Please design the left half of the housing for a plug-in surge module. The owner grips it at the front and pulls with up to 50 N.

Datum: the seam is x = 0, with this half on the negative side. y runs back from the front face and z from mid-height.
- Socket: a pocket 24.6 × 64.6 mm for the whole module, from y = 19 to its floor at y = 52.
- Right half: has a groove 1.05 mm wide and 1.2 mm deep, centred on y = 1.525 and 50.475 and on z = ±30.475. Ahead of y = 5.575 it steps in to z = ±28.975. The joint must be permanent and closed.
- Varistor tray: x = -0.6 to -8.2, y = 9.3 to 48.7, z = -29.7 to 7.7.
- Fuse: 6.35 mm diameter, y = 17 to 48.8, z = 11.5, touching x = -0.6.
- Blades: 1.21 mm thick, centred on the seam at z = -17.5, 13 and 25, with necks 6.4 mm wide in the back wall.
- Lamp board: 19.4 mm wide and 59.4 mm high, centred on the seam and on mid-height, y = 6.2 to 7.8. Lamps at z = ±19.8.

Mains voltage inside, flame-retardant, 60,000 a year.

With mains inside and fingers outside, the shell is flame-retardant polycarbonate. It is injection moulded and ultrasonically welded to its partner, so there are no screws to undo.

The body is 24 × 64 mm over both halves and leaves 0.3 mm a side in the pocket. A rim near the front stands 0.5 mm proud for the fingers. Walls are 2 mm, and up to 4 mm at the rim, drafted 0.6° from the seam, so the half leaves the mould without slides.

A tongue, 0.95 mm wide and 1.2 mm high, follows the seam and fits the groove with 0.1 mm of play. On its crest a ridge, 0.4 mm high, melts first and makes the weld. Lamp ports and blade slots interrupt it.

Inside, 1.4 mm ribs do the locating. They are cut back to leave 0.1 mm behind the tray and the fuse, and elsewhere they end 0.1 mm behind the terminals and back them up. A low rib behind the lamp board holds it in place. The slots in the back wall are 6.6 mm wide, so the necked blades cannot slide out under the pull.

The part in FreeCAD (millimetres):

```python
"""Left shell. Its tongue runs all round the seam and carries the ridge that melts into the floor of the other half's groove."""

import math

import FreeCAD as App
import Part
from FreeCAD import Vector

MOD_W, MOD_H, MOD_R = 24, 64, 4.5
MOD_L = 52
FACE_W, FACE_H, GRIP_Y, GRIP_OUT = 22.4, 61, (1.8, 4.3), 0.5
LAMP_Z, LAMP_D = 19.8, 3.3
WALL, RIB, DRAFT, PLAY = 2, 1.4, 0.6, 0.2
SEAM_W, SEAM_H, RIDGE_W, RIDGE_H = 0.95, 1.2, 0.6, 0.4  # tongue and energy director of the ultrasonic weld
BRASS = 1.21
MOV = 34
MOV_Z = -11
BED = -BRASS / 2  # the varistor tray's face at the seam; the terminals lie on it
FRAME_T = 1.2
FRAME_D = 7.6
FRAME_GAP = 0.5
LINE, NEUTRAL, SENSE = BLADES = -17.5, 13, 25  # z
BLADE_W = 8
NECK = 0.8
STRIP_Y = 11
LAP_Y = 47
PCB, LAMP_BOARD_Y = 1.6, 6.2
CARTRIDGE_D = 6.35
CARTRIDGE_Z = 11.5
CARRIER_Z = (6, 14.6)  # brass strip on the fuse; the middle rib ends at its lower edge
TRIP_Y = 31  # the rear rib is placed from here
CUP_Y = 9.3
CUP_D = 7.8
WING_Y = 13.5
FRONT_RIB, MIDDLE_RIB, REAR_RIB = WING_Y - PLAY - RIB / 2, 22, TRIP_Y + CUP_Y + CUP_D / 2 + PLAY + RIB / 2
SIDES = (-1, 1)


def span(size, middle=0):
    return middle - size / 2, middle + size / 2


def rect(u, v, r=0):
    return [(u[0], v[0], r), (u[1], v[0], r), (u[1], v[1], r), (u[0], v[1], r)]


def bent(path, t, r):
    """Section of a strip that is bent along this middle line."""
    points = [Vector(u, v, 0) for u, v in path]
    ways = [(b - a).normalize() for a, b in zip(points, points[1:])]
    left, right = [], []
    for p, a, b in zip(points, ways[:1] + ways, ways + ways[-1:]):
        out = Vector(0, 0, 1).cross(a + b) * (t / 2 / (1 + a.dot(b)))
        radii = (0, 0) if a is b else (r, r + t) if a.cross(b).z > 0 else (r + t, r)
        left.append(((p + out).x, (p + out).y, radii[0]))
        right.append(((p - out).x, (p - out).y, radii[1]))
    return right + left[::-1]


def outline(x, corners, inset=0):
    """Wire through counterclockwise corners (y, z, radius) at this x, moved inwards by the inset."""
    points = [Vector(x, y, z) for y, z, r in corners]
    ways = [(b - a).normalize() for a, b in zip(points, points[1:] + points[:1])]
    bends = []
    for p, (y, z, r), a, b in zip(points, corners, ways[-1:] + ways[:-1], ways):
        turn = a.cross(b).x
        p = p + Vector(1, 0, 0).cross(a + b) * (inset / (1 + a.dot(b)))
        if r:
            r -= math.copysign(inset, turn)
            cut_back = r * abs(turn) / (1 + a.dot(b))
            centre = p + (b - a) * (r / abs(turn))
            middle = centre + (p - centre).normalize() * r
            bends.append((p - a * cut_back, middle, p + b * cut_back))
        else:
            bends.append((p, None, p))
    edges = []
    for (first, middle, last), following in zip(bends, bends[1:] + bends[:1]):
        if middle is not None:
            edges.append(Part.Arc(first, middle, last).toShape())
        edges.append(Part.LineSegment(last, following[0]).toShape())
    return Part.Wire(edges)


def pad(reach, corners, draft=0):
    """Solid on the corners (y, z, radius), from one x to another."""
    start, end = reach
    if not draft:
        return Part.Face(outline(start, corners)).extrude(Vector(end - start, 0, 0))
    inset = abs(end - start) * math.tan(math.radians(draft))
    return Part.makeLoft([outline(start, corners), outline(end, corners, inset)], True, True)


def case(w, h, y, r):
    """Half of a round-cornered case, drafted from the seam."""
    half = pad((0, -w / 2), rect(y, span(h)), DRAFT)
    edges = [e for e in half.Edges if abs(e.CenterOfMass.x + w / 2) < 1e-4 and abs(e.CenterOfMass.z) > 1]
    return half.makeFillet(r, edges)


SEAM_SIDE = [(y, z / 2 - WALL + SEAM_W / 2) for y, z in (
    (WALL - SEAM_W / 2, FACE_H), (LAMP_BOARD_Y - 0.15 - SEAM_W / 2, FACE_H),
    (LAMP_BOARD_Y - 0.15 - SEAM_W / 2, MOD_H), (MOD_L - WALL + SEAM_W / 2, MOD_H))]
SEAM = [(SEAM_SIDE[-1][0], LINE - 1), *[(y, -z) for y, z in SEAM_SIDE[::-1]], *SEAM_SIDE, (SEAM_SIDE[-1][0], LINE + 1)]
TRAY = span(MOV + 2 * FRAME_GAP, MOV_Z)  # inside of the varistor tray

# Outside of a shell half: face, grip rim and body
half = case(FACE_W, FACE_H, (0, GRIP_Y[1]), MOD_R - 1)
half = half.fuse(case(MOD_W + 2 * GRIP_OUT, MOD_H + 2 * GRIP_OUT, GRIP_Y, MOD_R + GRIP_OUT))
half = half.fuse(case(MOD_W, MOD_H, (GRIP_Y[0], MOD_L), MOD_R)).removeSplitter()

# walls, board groove and the ribs that back up the terminals
inner, height = WALL - MOD_W / 2, MOD_H - 2 * WALL
half = half.cut(case(FACE_W - 2 * WALL, FACE_H - 2 * WALL, (WALL, STRIP_Y), MOD_R - 1 - WALL))
half = half.cut(case(MOD_W - 2 * WALL, height, (LAMP_BOARD_Y - 0.15, MOD_L - WALL), MOD_R - WALL))
half = half.fuse(pad((inner, inner + 1.5), rect(span(RIB, LAMP_BOARD_Y + PCB + PLAY + RIB / 2), span(48)), DRAFT))
low, high = span(height + 1)
for y, z in ((FRONT_RIB, low), (MIDDLE_RIB, CARRIER_Z[0]), (REAR_RIB, low)):
    half = half.fuse(pad((inner, -(BRASS + PLAY) / 2), rect(span(RIB, y), (z, high)), DRAFT))
half = half.removeSplitter()

crest, seat, top = SEAM_H + RIDGE_H, (STRIP_Y, LAP_Y), TRAY[1] + FRAME_T + 0.3
half = half.cut(pad((0, BED - FRAME_D - PLAY / 2), rect(seat, (WALL - MOD_H / 2, top)), 1))  # varistor tray
half = half.cut(pad((0, BED - CARTRIDGE_D - PLAY / 2), rect(seat, (0, CARTRIDGE_Z + CARTRIDGE_D / 2 + PLAY)), 1))  # fuse
half = half.fuse(pad((0, SEAM_H), bent(SEAM, SEAM_W, 0)))
half = half.fuse(pad((SEAM_H, crest), bent(SEAM, RIDGE_W, 0.2), 30)).removeSplitter()

# Lamp ports and blade slots; they run out through the seam
for s in SIDES:
    half = half.cut(pad((0, crest), rect((0, WALL), span(LAMP_D, s * LAMP_Z))))
    half = half.cut(Part.makeCylinder(LAMP_D / 2, WALL + 2, Vector(0, -1, s * LAMP_Z), Vector(0, 1, 0)))
for z in BLADES:
    half = half.cut(pad((-(BRASS + PLAY) / 2, crest), rect((MOD_L - WALL - 1, MOD_L), span(BLADE_W - 2 * NECK + PLAY, z))))

result = half.removeSplitter()
Part.show(result)
```
